Two clips hold each upright tail fin of a toy jet on its deck while the glue sets, and steady it afterwards. Fin and deck are both soft bead foam.

- Fin: 3.2 mm thick. At each clip its foot has a notch right through, 7.15 mm long and 0.75 mm high, and the rest of the foot must sit flat on the deck.
- Deck: at each clip a hole 3 mm deep, 1.6 mm wide at the bottom, lies under the fin's middle plane.
- Room: the deck extends only 3 mm to either side of that plane, between a rotor opening and the outer edge.
- Load: at a 10 g landing the fin, about 0.2 g, pulls with 0.02 N some 17 mm up. Handling is rougher.
- The clip shows, so it should be low.
- Four per aircraft, 200,000 a year.

The landing load is tiny. What matters is that a soft fin stands upright and in its place before the glue has set.

The clip is a channel 7 mm long whose 3.2 mm slot matches the fin. Its floor is 0.75 mm thick and fills the notch, so the fin's foot still meets the deck. The walls are also 0.75 mm, which makes the clip 4.7 mm wide on a deck strip of about 6 mm. They stand 2.4 mm high, with ends sloped at 72 degrees.

A peg under the middle, 2.8 mm long and 1.54 mm wide at its tip, finds the hole and sets the fin's position without a jig. I chose nylon because walls and peg this thin must bend in handling without snapping. The mould parts under the floor.

The model, in CadQuery:

```python
"""Fin clip."""

import math
import cadquery as cq

DRAFT = 0.7
FIN_T = 3.2
CLIP_L = 7
CLIP_H = 2.4
CLIP_WALL = 0.75
CLIP_PEG_D = 1.6
CLIP_PEG_L = 2.8
SLOPE = math.tan(math.radians(DRAFT))


def post(x, y, r, z0, z1, slope=SLOPE):
    """A drafted boss or core pin of radius r at z1, thicker at z0."""
    height = abs(z1 - z0)
    return cq.Workplane(
        obj=cq.Solid.makeCone(r + height * slope, r, height, cq.Vector(x, y, z0), cq.Vector(0, 0, z1 - z0))
    )


inset = CLIP_H / math.tan(math.radians(72))

clip = (
    cq.Workplane("XZ")
    .polyline([
        (-CLIP_L / 2, 0),
        (CLIP_L / 2, 0),
        (CLIP_L / 2 - inset, CLIP_H),
        (-CLIP_L / 2 + inset, CLIP_H),
    ])
    .close()
    .extrude(FIN_T / 2 + CLIP_WALL, both=True)
    .cut(
        cq.Workplane("XY", origin=(0, 0, CLIP_WALL))
        .box(CLIP_L, FIN_T, CLIP_H, centered=(True, True, False))
    )
    .union(post(0, 0, CLIP_PEG_D / 2 - 0.03, 0, -CLIP_PEG_L))
)

result = clip
```
